Four small gearboxes in a robot cleaner, two for wheels and two for brushes, share one output shaft: 200,000 a year. Distances run along the axis from the motor's face, in mm.
- Turns in two sintered bushes of 4.02 bore, at 2.5 to 6.5 and 17 to 21. The inner seat has a floor at 2.5.
- Carries a plastic gear from 12.2 to 16.2. Its bore is 3.9, with a recess 5.8 across from 15.8 outward.
- A felt seal, 1.5 thick when free, rubs on it from 23 to 24.1, where the hub's face squeezes it.
- Drives a plastic hub whose 3 mm square socket runs from 24.1 to 32.3. An M2 x 5 screw through a 1.6 web holds the hub on.
- Torque is 0.07 N m, peaking at 0.2. A wheel adds 8 N across the shaft at 28.
- Damp dust reaches the outer end.

At this number I head the shaft from stainless wire, so the collar is formed rather than turned from thicker bar. Stainless steel 304 resists the damp outer end without plating on the journals.

The journals are ground to 3.98 mm, 0.04 mm under the bushes. The collar, 5.6 mm across from 15.8 to 16.8, does two jobs: the gear is pressed up to it over a knurl, and it stops 0.2 mm short of the outer bush. The inner end stops 0.2 mm above its floor, so end play is 0.4 mm in all.

Left plain at 3.98 mm under the gear, the shaft would carry the torque only by a press fit of 0.08 mm in plastic, which slackens as the plastic creeps. So a straight knurl of 24 ridges is rolled from 12.2 to 15.5 mm and raised to 4.1 mm across. The ridges stand 0.06 mm proud of the shaft and key into the bore. At 0.2 N m they press on the plastic with about 21 MPa, which a gear plastic such as acetal bears.

Four milled flats make a 3 mm square from 23.6 to the end, which leaves the felt 0.6 mm of round shaft. The M2 hole is threaded 5.4 mm deep, while the screw reaches 3.4 mm. It leaves a wall of only 0.5 mm at the flats. Taken as a 3 mm tube with a 2 mm bore, the end sees about 47 MPa of shear at 0.2 N m, which the steel carries easily.

The part in build123d (millimetres):

```python
"""Output shaft. With a knurl and a collar for its gear, and a square and an M2 hole for the hub"""

import math
from build123d import *

DRAFT = 0.6
SHAFT_D, SHAFT_FLAT, SHAFT_FROM, FLAT_FROM, SHAFT_END = 3.98, 1.5, 2.7, 23.6, 32.3
SHAFT_COLLAR_D, SHAFT_COLLAR = 5.6, (15.8, 16.8)  # the output gear is pressed up to it
KNURL_D, KNURL, RIDGES, RIDGE_W = 4.1, (12.2, 15.5), 24, 0.2  # straight and rolled; it keys the output gear
SHAFT_CHAMFER = 0.3
SHAFT_THREAD = 5.4
SHAFT_HOLE = 6.6


def tan(degrees):
    return math.tan(math.radians(degrees))


def prism(outline, z0, z1, draft=DRAFT):
    """An outline, true at z0, extruded to z1 and narrowing on the way."""
    with BuildPart() as feature:
        extrude([f if f.normal_at().Z > 0 else -f for f in outline.faces()], amount=abs(z1 - z0), taper=draft)
    return Pos(0, 0, z0) * (feature.part if z1 > z0 else feature.part.mirror(Plane.XY))


def post(at, d, z0, z1, draft=DRAFT):
    """A round boss or hole, d across at z0 and narrowing toward z1."""
    foot, high = Plane((*at, z0), z_dir=(0, 0, z1 - z0)), abs(z1 - z0)
    return Solid.make_cone(d / 2, d / 2 - high * tan(draft), high, foot) if draft else Solid.make_cylinder(d / 2, high, foot)


def pin(at, d, z0, z1):
    return post(at, d, z0, z1, 0)


def plan(x0, x1, y0, y1, r=0, grow=0):
    with BuildSketch() as outline:
        with Locations(((x0 + x1) / 2, (y0 + y1) / 2)):
            if r:
                RectangleRounded(x1 - x0 + 2 * grow, y1 - y0 + 2 * grow, r + grow)
            else:
                Rectangle(x1 - x0 + 2 * grow, y1 - y0 + 2 * grow)
    return outline.sketch


def block(limits, z0, z1, r=0, grow=0, draft=DRAFT):
    """A rib, pad or pocket between limits x0, x1, y0, y1."""
    return prism(plan(*limits, r, grow), z0, z1, draft)


with BuildPart() as shaft:
    add(pin((0, 0), SHAFT_D, SHAFT_FROM, SHAFT_END))
    chamfer(shaft.edges().filter_by(GeomType.CIRCLE), SHAFT_CHAMFER)
    add(pin((0, 0), SHAFT_COLLAR_D, *SHAFT_COLLAR))
    with PolarLocations(0, RIDGES):
        add(block((SHAFT_D / 2 - 0.1, KNURL_D / 2, -RIDGE_W / 2, RIDGE_W / 2), *KNURL, draft=0))
    with PolarLocations(0, 4):
        add(block((SHAFT_FLAT, SHAFT_D, -SHAFT_D, SHAFT_D), FLAT_FROM, SHAFT_END, draft=0), mode=Mode.SUBTRACT)
    add([pin((0, 0), 2, SHAFT_END, SHAFT_END - SHAFT_THREAD), pin((0, 0), 1.6, SHAFT_END, SHAFT_END - SHAFT_HOLE)], mode=Mode.SUBTRACT)

result = shaft.part
```
